We need the bar that edges the battery opening in a rail cart's deck and runs the cart's full length; 200 a year.

X is from the cart's centre line, Y from mid-length, depths from the deck's underside.

- End plates: inner faces at Y ±1773.
- Supports at Y 0, ±560, 880, -1000 and ±1400. The one at Y 0 only meets the bar's face at X 315; the others are notched to suit your section.
- The fixed deck's edge is at X 305. A removable hatch reaches X 302 and rests at the same level, held by M8 screws at X 280, Y 0 and ±400.
- The battery is lowered past it, so stay outside X 240. The hatch's ribs hang 40 mm down and reach X 255; clear them too.
- Battery gas must leave sideways through slots beyond, 50 mm high, 410 mm long, centred 53 mm down at Y ±280. Allow at least 150 cm² through this bar.

Worst load: the hatch sets down 59 kN over 330 mm of length, midway between supports.

A channel suits this place: its upright back faces the supports and its upper flange makes a ledge for the hatch. I use a 120 x 55 x 10 mm channel in S355, 3546 mm long between the end plates. This is not a stock section, as a rolled UPN 120 has a 7 mm web and 9 mm flanges. It must be welded from 10 mm strips, a 100 mm web between two 55 mm flanges, with full-penetration seams.

Over the 560 mm span, 59 kN / 4 x (560 - 165) mm is 5.8 kN·m, and the section sees about 90 MPa at a vent hole. The ledge is the weak point. With the load 24 mm from the web, the 10 mm flange comes to about 257 MPa over 330 mm. That is 9% more than S235's 235 MPa, and a ledge of that steel would yield locally under a single foot. So all three strips are S355, whose 355 MPa is 1.38 times that stress.

Ten holes of 50 mm, in two groups of five at 90 mm pitch, face the slots beyond. They give 196 cm². They lie 7 mm above mid-height, where bending stress is low, and are countersunk on the back.

Three M8 threads in the upper flange take the hatch's screws.

CAD program (build123d, mm):

```python
"""Stringer. Z runs along the bar from mid-length, X up from mid-height (60 mm below the deck's underside),
and Y from the bar's back, at the brief's X 315, toward the cart's centre line."""

from build123d import *

sides = (-1, 1)
deck_length = 3600
deck_top = 570
deck_t = 12
overhang = 12
under = deck_top - deck_t
seam_y = 560  # the deck is three lengths of plate, to suit the cutting table
hatch_screws = [(s * 280, y) for s in sides for y in (-400, 0, 400)]
vent_d, vent_z, vent_y, vent_pitch, vent_count = 50, 505, seam_y / 2, 90, 5
vent_ys = [s * vent_y + (k - (vent_count - 1) / 2) * vent_pitch for s in sides for k in range(vent_count)]
end_t = 15
end_y = deck_length / 2 - overhang - end_t  # inner face of the end plates
channel = (120, 55, 10)  # depth, flange, wall; of S355, as the hatch's load on the upper flange is too much for S235
channel_z = under - channel[0]
edge_break = 0.5  # on the cut edges that a hand can meet; those that are welded stay square
stringer_x = 315
vent_up = vent_z - channel_z - channel[0] / 2
stringer_threads = [(stringer_x - x, y) for x, y in hatch_screws if x > 0]
length = 2 * end_y
vents = vent_ys
threads = stringer_threads

depth, flange, wall = channel
with BuildPart() as bar:
    with BuildSketch():
        Rectangle(depth, flange, align=(Align.CENTER, Align.MIN))
        with Locations((0, wall)):
            Rectangle(depth - 2 * wall, flange, align=(Align.CENTER, Align.MIN), mode=Mode.SUBTRACT)
    extrude(amount=length / 2, both=True)
    for z in vents:
        with Locations(Location((vent_up, 0, z), (90, 0, 0))):
            CounterSinkHole(vent_d / 2, vent_d / 2 + edge_break, wall, 90)
    for y, z in threads:
        with Locations(Location((depth / 2, y, z), (0, 90, 0))):
            Hole(4, wall)

result = bar.part
```
